Four of these stand on the robot's deck and carry the corners of its lifting frame; 48 a year.

Measure up from the deck's top face. The frame's underside is at 160.5 mm. An M8 screw comes up through the deck and reaches 15.5 mm above it. From above, an M8 eye bolt passes the frame and reaches 12.8 mm below its underside. On the way the post goes through a 14.7 mm hole in the plastic cover, which it must not touch.

A two-leg sling can put the whole hoist load of 1,800 N on two posts, so take 900 N of upward pull on each; the frame ties the tops together against side pull. Fitters need some way to stop the post turning while they tighten it. The surroundings are wet, often salt.

Pull along a straight line between two M8 threads calls for a plain round rod. I use 12.7 mm 6061-T6 bar, which leaves 1 mm all round in the cover's hole. It is faced to 160.5 mm, tapped at both ends and anodised with the threads masked.

The threads are 20 mm deep, beyond the reach of either screw, so both clamp before they bottom.

For tightening, a 4 mm cross hole lies 45 mm above the deck, where a bar can be pushed through. Flats would need a second milling set-up and a thin spanner.

The weakest sections are the threaded ends: π/4 × (12.7² − 8²) = 76 mm². At 900 N that is 12 MPa. The cross hole leaves about the same area. The diameter is thus set by wall round the M8 threads, 2.35 mm, and not by the pull.

CAD program (FreeCAD, mm):

```python
"""Corner post."""

import FreeCAD as App
import Part
from FreeCAD import Vector

PITCH = {3: 0.5, 4: 0.7, 5: 0.8, 6: 1, 8: 1.25, 10: 1.5, 12: 1.75, 16: 1.5, 30: 0.75, 32: 1.5, 56: 0.75}
DECK_T = 9.53
DECK_Z = 440
DECK_TOP = DECK_Z + DECK_T
POST_D = 12.7
LIFT_Z = 610
UP, DOWN = Vector(0, 0, 1), Vector(0, 0, -1)


def thread_bore(at, along, d, depth):
    """Threads are plain, and blind ones end in their tap drill."""
    core, deep = d - PITCH[d], depth + 2 * PITCH[d]
    tip = 0.3 * core
    bore = Part.makeCylinder(d / 2, depth, at, along)
    drilled = Part.makeCylinder(core / 2, deep - depth, at + along * depth, along)
    point = Part.makeCone(core / 2, 0, tip, at + along * deep, along)
    return bore.fuse(drilled).fuse(point)


POST_H, TOMMY_Z = LIFT_Z - DECK_TOP, 45


def post_holes(d, thread):
    """Tapped at both ends; a bar through the cross hole holds it while it is screwed down."""
    return [
        thread_bore(Vector(0, 0, 0), UP, thread, 2.5 * thread),
        thread_bore(Vector(0, 0, POST_H), DOWN, thread, 2.5 * thread),
        Part.makeCylinder(4 / 2, d + 4, Vector(d / 2 + 2, 0, TOMMY_Z), Vector(-1, 0, 0)),
    ]


d = POST_D
thread = 8

rod = Part.makeCylinder(d / 2, POST_H)
rod = rod.makeChamfer(0.4, [e for e in rod.Edges if isinstance(e.Curve, Part.Circle)])
for hole in post_holes(d, thread):
    rod = rod.cut(hole)

result = rod
Part.show(result)
```
